- End wall of a small bucket that holds bananas. A lift raises the bucket and turns it 155° backwards to empty it over its back wall.
- Datum: the inner lower rear corner; x forward, z up.
- Floor: under the wall, 38.5 mm from back to front.
- Back wall: fixed to the lift at a forward lean of 4.5°.
- Front wall: closes the front edge, wherever that runs.
- All three panels are 112 mm wide and glued to this piece's edges; the two end walls stand inside that width.
- Contents: 0.15 kg and at least 0.5 litre, dropped in by hand from above.
- Room: up to z = 150, and x = 80 at the top.
- Each gram is lifted and swung by a small servo.
- Needed: 2 a year, for dry indoor use.

Weight counts more than strength for a 0.15 kg load, so the wall is 5 mm paper-faced foam board. It is cut flat with four straight edges, and the other panels glue to its 5 mm edges.

The back edge follows the 4.5° lean. After the 155° turn that wall slopes 60°, steep enough for the load to slide out.

The front edge leans forward by 10.5°. The bucket is then 38.5 mm deep inside at the floor and 52.7 at the top, which makes it easier to load and leaves no narrowing for a banana to jam in.

Height comes from the volume. With 102 mm between the end walls and a mean depth of 45.6, 133 mm of height gives about 0.6 litre. The top corner is at x = 63, well inside the room.

The model, in FreeCAD:

```python
"""Bucket side, drawn flat: x is forward, y is up (the brief's z), and the board's thickness runs along z."""

import math

import FreeCAD as App
import Part
from FreeCAD import Vector

BOARD_T = 5
FLOOR_L = 38.5
SIDE_H = 133
BACK_LEAN, FRONT_LEAN = 4.5, 10.5


def lean(height, angle):
    return height * math.tan(math.radians(angle))


SIDE_OUTLINE = [(0, 0), (FLOOR_L, 0), (FLOOR_L + lean(SIDE_H, FRONT_LEAN), SIDE_H), (lean(SIDE_H, BACK_LEAN), SIDE_H)]

points = [Vector(x, y, 0) for x, y in SIDE_OUTLINE]
outline = Part.makePolygon(points + [points[0]])
side = Part.Face(outline).extrude(Vector(0, 0, BOARD_T))

result = side
Part.show(result)
```
